Cover the camera, satellite antenna and radio on a robotic mower's roof. 300 a year. Datum: the front end of the roof's flat top, on the centre line; lengths run back, heights up.

- The flat is 236 mm long and 350 mm wide. A soft gasket, squeezed to 1.7 mm, lies under the cover and the three units alike; their heights count from its top.
- Camera: 24 x 100 mm, 30 mm high, centred at 38 mm. It looks forward through two 18 mm lenses, 35 mm to each side and 18 mm up, whose tips are at 18 mm.
- Antenna: 64 mm across, 22 mm high, at 94 mm. It must see the sky by radio.
- Radio: 36 x 60 mm, 14 mm high, at 152 mm.
- A clear window, 136 x 40 x 3 mm, closes the front.
- Four 5.5 mm thread-forming screws come from below at 40 and 154 mm, 62 mm to each side, and reach 12 mm in.
- Height: at most 60 mm.
- Sun, rain, hosing (IPX6).

The antenna rules out metal, and years of sun call for ASA. The screws need bosses inside, which a vacuum-formed shell can't have. So this is an injection moulding, shaped for the simplest tool: two halves that open straight up and down.

The shell is 217 x 184 mm and 48 mm high, with a 2.8 mm wall. The front and sides lean in by about 6°, so it leaves the mould easily. The back slopes down over the low radio.

Four bosses hang from the top and taper toward their free ends, from 11.9 to 11 mm. Their pilot holes taper the other way, from 4.6 mm at the mouth, so the core pulls out of both.

Holes for the lenses would need a slide in the tool. They are drilled afterwards instead, 22 mm wide. The front is flat and wide enough for the window, which is glued on all round them. The lower rim is one plane that presses on the gasket.

CAD program (build123d, mm):

```python
"""Sensor housing. The brief's datum lies at x = 138; z = 0 is the lower rim, on top of the gasket."""

import functools
from build123d import *

SIDES = (-1, 1)
X = Vector(1, 0, 0)
Z = Vector(0, 0, 1)
UP = (Align.CENTER, Align.CENTER, Align.MIN)
HOUSING_X, HOUSING_TOP_X, HOUSING_Y, HOUSING_H, HOUSING_T = (148, 365), (153, 256), 92, 48, 2.8
HOUSING_BEVEL = (14, 22)  # along its upper sides: in, down
LENS_Y, LENS_Z, LENS_HOLE = 35, 18, 22
HOUSING_BOSSES = [(x, s * 62) for x in (178, 292) for s in SIDES]


def drill(points, way, d, depth):
    """Holes in the part being built."""
    add([Solid.make_cylinder(d / 2, depth, Plane(origin=Vector(p), z_dir=Vector(way))) for p in points], mode=Mode.SUBTRACT)


def faceted(facets, floor, wall=0.0):
    """The convex body under facets (point, outward normal) and above z = floor, drawn in by wall."""
    with BuildPart() as body:
        with Locations((0, 0, floor)):
            Box(4000, 2000, 800, align=UP)
        for point, normal in facets:
            normal = Vector(normal).normalized()
            split(bisect_by=Plane(origin=Vector(point) - normal * wall, z_dir=normal), keep=Keep.BOTTOM)
    return body.part


@functools.cache
def housing_body(wall, floor):
    """The sensor housing, standing on z = 0."""
    facets = [((0, 0, HOUSING_H), Z),
              ((HOUSING_X[0], 0, 0), (-HOUSING_H, 0, HOUSING_TOP_X[0] - HOUSING_X[0])),
              ((HOUSING_X[1], 0, 5), (HOUSING_H - 5, 0, HOUSING_X[1] - HOUSING_TOP_X[1])),
              ((HOUSING_X[1], 0, 0), (1, 0, 0.03)),
              *[((0, s * HOUSING_Y, 0), (0, s, 0.1)) for s in SIDES],
              *[((0, s * (HOUSING_Y - 0.1 * HOUSING_H - HOUSING_BEVEL[0]), HOUSING_H), (0, s * HOUSING_BEVEL[1], HOUSING_BEVEL[0])) for s in SIDES]]
    with BuildPart() as body:
        add(faceted(facets, floor, wall))
        fillet([e for e in body.edges() if e.center().Z > 10 and e.center().X < HOUSING_X[1] - 20], 4.5 - wall)
    return body.part


def housing_moulding():
    with BuildPart() as housing:
        add(housing_body(0, 0))
        add(housing_body(HOUSING_T, -2), mode=Mode.SUBTRACT)
        for foot, top, wall, mode in ((5.5, 5.95, 1, Mode.ADD), (2.32, 1.86, HOUSING_T, Mode.SUBTRACT)):  # bosses for 5.5 mm screws
            with BuildPart(mode=Mode.PRIVATE) as cones:
                with Locations(*HOUSING_BOSSES):
                    Cone(foot, top, HOUSING_H, align=UP)
                add(housing_body(wall, -2), mode=Mode.INTERSECT)
            add(cones.part, mode=mode)
    return housing.part


LENS_HOLES = [(HOUSING_X[0], s * LENS_Y, LENS_Z) for s in SIDES]

with BuildPart() as housing:
    add(housing_moulding())
    drill(LENS_HOLES, X, LENS_HOLE, 8)  # the window is glued on all round them

result = housing.part
```
